A toothed rack, 24 x 24 mm and 2,720 mm long, lies on the 8 mm top sheet of a router's welded beam and drives the carriage. Two equal parts, end to end, must give it a straight bed; 200 are needed a year. The rack is held from above by M6 x 25 screws, whose heads bear 17 mm above its underside; they stand 8 mm from its back, at 160 mm pitch within each half. The pinion runs on the side away from the back, with up to 3.6 kN along the rack. Its helical teeth (20° pressure angle, 19.5° helix) also push the rack away.

Bent and welded sheet isn't straight enough for a rack, so the seat must be machined after it is on the beam. I saw it from S235 flat bar, 1,360 x 30 mm, weld it down, then mill and tap it.

The teeth push the rack back with 3,600 x tan 20° / cos 19.5° = 1.4 kN. Friction under the screws shouldn't have to hold that. A land 4 mm high and 10 mm wide stands behind the rack and takes it, and it also aligns the rack during fitting.

The bed is 10 mm thick. The screws reach 25 - 17 = 8 mm into it, so they find full thread without touching the thin sheet below. Nine M6 holes hold each half.

In front the seat ends 20 mm from the rack's back, 4 mm behind its tooth tips, so it doesn't reach out under the pinion.

The model, in build123d:

```python
"""Rack seat."""

import math
from functools import cache
from build123d import *

RACK_SCREW_Y = 8
RACK_SCREW_PITCH = 160
SEAT_LAND = 4
Y_RACK_L = 2720
RACK_SEAT_L, RACK_SEAT_T, RACK_SEAT_Y = Y_RACK_L / 2, 10, (-20, 10)  # in two lengths
UP = (0, 0, 1)
DOWN = (0, 0, -1)
CUT = Mode.SUBTRACT
ON_Z = (Align.CENTER, Align.CENTER, Align.MIN)


def row(length, pitch):
    """Evenly pitched places, centred on a length."""
    count = int(length / pitch + 0.5) if length % pitch == 0 else int(length // pitch) + 1
    return [(k - (count - 1) / 2) * pitch for k in range(count)]


def outline(points):
    """A face through (x, y) or (x, y, corner radius)."""
    marks = []
    for before, here, after in zip([points[-1], *points], points, [*points[1:], points[0]]):
        corner, radius = Vector(here[:2]), here[2] if len(here) > 2 else 0
        a, b = (Vector(before[:2]) - corner).normalized(), (Vector(after[:2]) - corner).normalized()
        half = math.radians(a.get_angle(b)) / 2
        reach = radius / math.tan(half)
        marks.append([corner + a * reach, corner + (a + b).normalized() * (radius / math.sin(half) - radius), corner + b * reach] if radius else [corner])
    edges = []
    for mark, following in zip(marks, [*marks[1:], marks[0]]):
        edges += [Edge.make_three_point_arc(*mark)] if len(mark) > 1 else []
        edges += [Edge.make_line(mark[-1], following[0])] if (mark[-1] - following[0]).length > 1e-6 else []
    return Face(Wire(edges))


def oblong(x0, x1, y0, y1, radius=0):
    return outline([(x0, y0, radius), (x1, y0, radius), (x1, y1, radius), (x0, y1, radius)])


def along_z(sketch, z0, z1, mode=Mode.ADD):
    extrude(Plane.XY.offset(z0) * sketch, z1 - z0, dir=UP, mode=mode)


def block(x0, x1, y0, y1, z0, z1, mode=Mode.ADD):
    along_z(oblong(x0, x1, y0, y1), z0, z1, mode)


def rounds(d, length, starts, way, mode=Mode.ADD):
    with Locations(*[Plane(start, z_dir=way).location for start in starts]):
        Cylinder(d / 2, length, align=ON_Z, mode=mode)


def holes(d, depth, starts, way):
    rounds(d, depth, starts, way, CUT)


@cache
def make_rack_seat():
    """On the beam's top; one half's seat, from the middle of that half of the rack's back lower edge, which lies against its land."""
    half = RACK_SEAT_L / 2
    with BuildPart() as seat:
        block(-half, half, *RACK_SEAT_Y, -RACK_SEAT_T, 0)
        block(-half, half, 0, RACK_SEAT_Y[1], 0, SEAT_LAND)
        holes(6, RACK_SEAT_T, [(x, -RACK_SCREW_Y, 0) for x in row(RACK_SEAT_L, RACK_SCREW_PITCH)], DOWN)
    return seat.part


result = make_rack_seat()
```
